One of two posts that hold a desktop robot's cross beam above its base. Datum: a vertical line on the base's outer side; heights are from the bench, and minus is toward the operator.

- Base side: flat, from 15 to 135 mm, with slots for M6 nuts at heights 39 and 119.
- Beam: its end face lies in the same plane, top at 460 mm. It has M4 threads at height 454.5 (-39, -11.5, +9, +41 mm) and at 375.5 (-39, -11.5, +41 mm).
- A front cover bears on the post at -50 mm and takes M3 screws at heights 401 and 429, 25 mm out from the base side.
- Loads: 17 N m fore and aft from the overhanging head, and 63 N sideways when it reverses.
- It may stand out 45 mm. No cables run in it.
- 400 a year.

The post is a straight column with screws at both ends of its height, so I extrude it in 6063, 100 x 34 mm, and saw it to 445 mm. The 100 mm lies fore and aft, where the head's weight acts.

Four M6 screws hold it to the base, 62 mm apart fore and aft and 80 mm in height. The 17 N m puts only 17 / (4 x 0.051) = 83 N of slip on each. Their heads sit deep inside on a 3 mm wall, reached through 12 mm holes that are plugged afterwards.

Sideways, 63 N over the free 235 mm bends it under 0.01 mm.

The beam's screws cross the full hollow depth and would crush the 3 mm skins. So the inner side has 7.2 mm holes for spacer sleeves that stop against the outer skin, where the holes are 4.5 mm. Two ports are tapped M4 at the top for a cap.

CAD program (CadQuery, mm):

```python
"""Right upright. Lies along X, with its foot, 15 mm above the bench, at X = 0.

The datum line is Y = 0, Z = 0; +Y points to the operator (the brief's minus), +Z outward from the base.
side is -1 for this post, 1 for the left one.
"""

import cadquery as cq


def both(size, middle=0):
    return (middle - size, middle + size)


CORE = {3: 2.5, 4: 3.3, 5: 4.2, 6: 5, 8: 6.8}
CLEAR = {3: 3.4, 4: 4.5, 5: 5.5, 6: 6.6}
FOOT_H = 15
BASE_HALF = 350
SKIN = 3
SIDE_SLOTS = (24, 104)
SLOT_MOUTH, SLOT_LIP, SLOT_W, SLOT_DEPTH = 6.6, 2, 12, 9
POST_X, POST_D, POST_T, POST_TOP = 405, 100, 34, 460
POST_H = POST_TOP - FOOT_H
POST_SLOTS, POST_WEB, POST_PORT, POST_SEAT, PLUG_HOLE = both(31), 22, 28, 12, 12
BEAM_H = 90
BEAM_X, BEAM_Z = 398, POST_TOP - BEAM_H / 2
BEAM_PORTS = [(32, 39.5), (32, -39.5), (4.5, 39.5), (4.5, -39.5), (-16, 39.5), (-48, 39.5), (-48, -39.5)]  # (depth, height)
SLEEVE_HOLE = 7.2
X_COVER_SCREWS = [(375, y) for y in both(14)]


def patch(ys, zs, radius=0):
    """Bar of the post's full length over the given Y and Z ranges."""
    bar = (
        cq.Workplane("YZ")
        .center(sum(ys) / 2, sum(zs) / 2)
        .rect(abs(ys[1] - ys[0]), abs(zs[1] - zs[0]))
        .extrude(POST_H)
    )
    return bar.edges("|X").fillet(radius) if radius else bar


side = -1

# Hollow profile
post = patch(both(POST_D / 2), (0, POST_T), 2)
post = post.cut(patch(both(POST_WEB - SKIN / 2), (SKIN, POST_T - SKIN), 1))
for s in both(1):
    post = post.cut(patch((s * (POST_WEB + SKIN / 2), s * (POST_D / 2 - SKIN)), (POST_SEAT, POST_T - SKIN), 1))
    post = post.cut(patch((s * (POST_SLOTS[1] + SLOT_W / 2 + SKIN), s * (POST_D / 2 - SKIN)), (SKIN, SLOT_DEPTH), 1))

# Slot 6 for M6 nuts
for y in POST_SLOTS:
    post = post.cut(patch(both(SLOT_MOUTH / 2, y), (0, SLOT_LIP)))
    post = post.cut(patch(both(SLOT_W / 2, y), (SLOT_LIP, SLOT_DEPTH), 0.5))

# Ports at the tap's core size, slit open towards the slots
ports = [(y, POST_PORT) for y in POST_SLOTS]
post = post.union(cq.Workplane("YZ").pushPoints(ports).circle(4 / 2 + 2).extrude(POST_H))
post = post.cut(cq.Workplane("YZ").pushPoints(ports).circle(CORE[4] / 2).extrude(POST_H))
for y, z in ports:
    post = post.cut(patch(both(CORE[4] * 0.28, y), (z - 4 / 2 - 2.2, z)))

# Marking lines over the webs
for line in both(POST_WEB):
    post = post.cut(
        cq.Workplane("YZ")
        .polyline([(line - 0.5, POST_T), (line, POST_T - 0.5), (line + 0.5, POST_T)])
        .close()
        .extrude(POST_H)
    )

outside = cq.Workplane("XY", origin=(0, 0, POST_T))
inside = cq.Workplane("XY")
top = cq.Workplane("YZ", origin=(POST_H, 0, 0))
front = cq.Workplane("XZ", origin=(0, -side * POST_D / 2, 0))

bolts = [(x, y) for x in SIDE_SLOTS for y in POST_SLOTS]
beam_screws = [(BEAM_Z + y - FOOT_H, side * (BEAM_X - z - POST_X)) for z, y in BEAM_PORTS]
cover = [(BEAM_Z + y - FOOT_H, x - BASE_HALF) for x, y in X_COVER_SCREWS]

result = (
    post
    .copyWorkplane(outside).pushPoints(bolts).circle(PLUG_HOLE / 2).cutBlind(-(POST_T - POST_SEAT - 6))
    .copyWorkplane(outside).pushPoints(bolts).circle(CLEAR[6] / 2).cutBlind(-(POST_T - SLOT_DEPTH + 1))
    .copyWorkplane(outside).pushPoints(beam_screws).circle(CLEAR[4] / 2).cutBlind(-SKIN)
    .copyWorkplane(inside).pushPoints(beam_screws).circle(SLEEVE_HOLE / 2).cutBlind(POST_T - SKIN)
    .copyWorkplane(top).pushPoints(ports).circle(4 / 2).cutBlind(-10)
    .copyWorkplane(front).pushPoints(cover).circle(3 / 2).cutBlind(SKIN)
)
```
